A 68 mm impeller at 25,000 rpm makes 5.6 kPa of vacuum in a window cleaning robot, and this part is the lower half of its casing. On the fan's axis, with heights from the glass, the impeller's inlet collar is 27 mm across and reaches down to Z 48.5; below it the air comes through a foam ring of 12.5 to 16.2 mm radius, whose top lies at Z 30.1 when squeezed. Gear lids fill the space around the inlet up to Z 48.7 and carry the fan on rubber grommets, made for 8 mm holes in a 1.5 mm panel, at (30, 42), (44, -28.5) and the same half a turn round. A cover closes the casing at Z 61.5 with 2.9 mm screws at (47.5, 14), (3, 43.3) and their half turns, and takes the air upward at X 33 to 42, Y -18.5 to -9 and opposite; 100,000 a year.

The casing must hold a small gap to a fast rotor, so I mould it in glass-filled nylon, which is stiff in thin walls. The grommets fix the floor at 1.5 mm, and it lies at Z 49.5, clear of the gear lids.

Two outlets on opposite sides suit a double scroll. Each wall is a half circle of 40 mm radius, set 3.75 mm off the axis, so the room beside the impeller grows from about 1.5 to 9 mm. Each ends in a pocket under its outlet. Both walls rise straight from the floor and need no slide.

The inlet is a tube that reaches down to the foam at Z 30.1. Its bore is about 28 mm, which leaves 0.6 mm round the impeller's collar: little leakage back, yet room for the rotor to move.

Four bosses rise to Z 61.5 for the cover's screws, and ears reach out to the grommets.

Two of these bosses, at (47.5, 14) and (-47.5, -14), stand outside the floor's edge. A round ear under each would overlap the edge by only 0.17 mm, which leaves a neck 2.32 mm wide and 1.5 mm thick. Driving the screw with 0.5 N m would bend it at 500 / (1.5 x 2.32² / 6), or about 370 MPa, roughly twice what even dry glass-filled nylon bears, and the boss would twist off. So the ears under the bosses run on toward the axis into the floor at their full width of 9.2 mm, which brings this down to 500 / (1.5 x 9.2² / 6), or about 24 MPa. The cover's ears at these two places are still round, on necks just as narrow, and I ask its designer to run them on at 9.2 mm too.

CAD program (build123d, mm):

```python
"""Fan housing."""

import math
from functools import cache
from build123d import *

WALL = 2
DRAFT = 0.6  # ribs, bosses and bores
LEAD_IN = 0.3
ROOT_R = WALL / 4
BIG_SCREW = (2.9, 9.5)
FAN_SCREWS = [(47.5, 14), (3, 43.3), (-47.5, -14), (-3, -43.3)]
FAN_MOUNTS = [(30, 42), (44, -28.5)]  # on each gear lid
BOSS_D = 6.2
EAR_D = 9.2
COVER_Z = 26
COVER_TOP = COVER_Z + WALL
INLET_R, SCROLL_R, SCROLL_OFF, SCROLL_T, SCROLL_Z = 14, 40, 3.75, 1.5, 49.5
SCROLL_FLOOR = SCROLL_Z + SCROLL_T
OUTLET_Y = (-20, -9)
INLET_SEAL_SQUEEZED = 2.1
GROMMET_HOLE = 8
GROMMET_D = 12
LID_Z = 61.5
LID_R = 41.5
CUT = Mode.SUBTRACT


def tan(degrees):
    return math.tan(math.radians(degrees))


def both_ends(places):
    """The places of one half, and the same turned half round."""
    return [*places, *[(-x, -y, *rest) for x, y, *rest in places]]


def turned(*points):
    """A body of revolution about Z from (radius, height) points; a third size rounds that corner."""
    with BuildPart() as body:
        with BuildSketch(Plane.XZ) as profile:
            Polygon(*[point[:2] for point in points], align=None)
            for r, z, corner in (point for point in points if len(point) > 2):
                fillet(profile.vertices().sort_by_distance((r, z, 0))[0], corner)
        revolve(axis=Axis.Z)
    return body.part


def drafted(outline, z_root, z_tip, angle=DRAFT):
    """An outline raised or hung from z_root, and narrowing toward z_tip."""
    way = (0, 0, math.copysign(1, z_tip - z_root))
    with BuildPart() as body:
        extrude(Pos(0, 0, z_root) * outline, abs(z_tip - z_root), dir=way)
        draft([f for f in body.faces() if abs(f.normal_at().Z) < 0.5], Plane((0, 0, z_root), z_dir=way), angle)
    return body.part


def post(d_tip, z_root, z_tip, angle=DRAFT):
    """A boss, or the pin that cores a hole."""
    return turned((0, z_root), (d_tip / 2 + abs(z_tip - z_root) * tan(angle), z_root), (d_tip / 2, z_tip), (0, z_tip))


def bore(d, z_mouth, z_end, angle=0.0):
    """A hole with a lead-in at its mouth."""
    lead = math.copysign(LEAD_IN, z_end - z_mouth)
    return turned((0, z_mouth), (d / 2 + LEAD_IN, z_mouth), (d / 2, z_mouth + lead), (d / 2 - abs(z_end - z_mouth) * tan(angle), z_end), (0, z_end))


def pilot(screw, z_mouth, z_end):
    return bore(0.8 * screw[0], z_mouth, z_end, DRAFT)


def roots(part, z, way=1):
    """The edges along which walls, ribs and bosses rise from the floor at this height, or with way -1 hang from the ceiling."""
    floors = part.faces().filter_by(Plane.XY).filter_by(lambda f: abs(f.center().Z - z) < 0.01 and f.normal_at().Z * way > 0)
    rising = {edge for face in part.faces() if (face.center().Z - z) * way > 0.05 for edge in face.edges()}
    return [edge for edge in floors.edges() if edge in rising]


def ear(at, d, toward, z_root, z_tip):
    """A flat lug with a round end, which runs from a grommet toward a point."""
    run = Vector(toward) - Vector(at)
    with BuildSketch() as plan:
        with Locations(Vector(at) + run.normalized() * d / 2):
            SlotCenterToCenter(d, d, rotation=math.degrees(math.atan2(run.Y, run.X)))
    return Solid.extrude(Pos(0, 0, z_root) * plan.sketch.face(), (0, 0, z_tip - z_root))


def scroll_wall():
    """One of the two; it ends in a pocket, from which the air leaves upward."""
    x = SCROLL_OFF + SCROLL_R
    meet = math.sqrt(SCROLL_R**2 - OUTLET_Y[0]**2) - SCROLL_OFF
    with BuildSketch() as plan:
        with BuildLine(mode=Mode.PRIVATE) as path:
            CenterArc((SCROLL_OFF, 0), SCROLL_R, 0, 180)
            FilletPolyline((x, 0), (x, OUTLET_Y[0]), (meet + 0.3, OUTLET_Y[0]), radius=3)
        SlotArc(path.wire(), SCROLL_T + 0.1)
    return drafted(plan.sketch, SCROLL_FLOOR, LID_Z)


def fan_outline():
    with BuildSketch() as plan:
        SlotCenterToCenter(2 * SCROLL_OFF, 2 * LID_R)
        with Locations(*both_ends([(LID_R / 2 + SCROLL_OFF / 2, OUTLET_Y[0] / 2 - 0.75)])):
            RectangleRounded(LID_R + SCROLL_OFF, 1.5 - OUTLET_Y[0], 1)
        for x, y in FAN_SCREWS[:2]:  # each slot ends in two opposite ears, which join the floor at their full width
            SlotCenterToCenter(2 * math.hypot(x, y), EAR_D, rotation=math.degrees(math.atan2(y, x)))
    return plan.sketch


@cache
def make_fan_housing():
    foot = COVER_TOP + INLET_SEAL_SQUEEZED
    with BuildPart() as housing:
        extrude(Pos(0, 0, SCROLL_Z) * fan_outline(), SCROLL_T, dir=(0, 0, 1))
        add([ear(at, GROMMET_D + 2, (0, 0), SCROLL_Z, SCROLL_FLOOR) for at in both_ends(FAN_MOUNTS)])
        with PolarLocations(0, 2):
            add(scroll_wall())
        add(post(2 * (INLET_R + SCROLL_T) - 0.2, SCROLL_Z, foot))  # the inlet, which stands on its foam seal
        add(bore(2 * INLET_R + 0.2, SCROLL_FLOOR, foot, DRAFT), mode=CUT)
        with Locations(*FAN_SCREWS):
            add(post(BOSS_D, SCROLL_FLOOR, LID_Z))
        fillet(roots(housing.part, SCROLL_FLOOR), ROOT_R)
        fillet(roots(housing.part, SCROLL_Z, -1), SCROLL_T / 2)
        with Locations(*FAN_SCREWS):
            add(pilot(BIG_SCREW, LID_Z, SCROLL_FLOOR), mode=CUT)
        with Locations(*both_ends(FAN_MOUNTS)):
            Cylinder(GROMMET_HOLE / 2, 2 * SCROLL_FLOOR, mode=CUT)
    return housing.part


result = make_fan_housing()
```
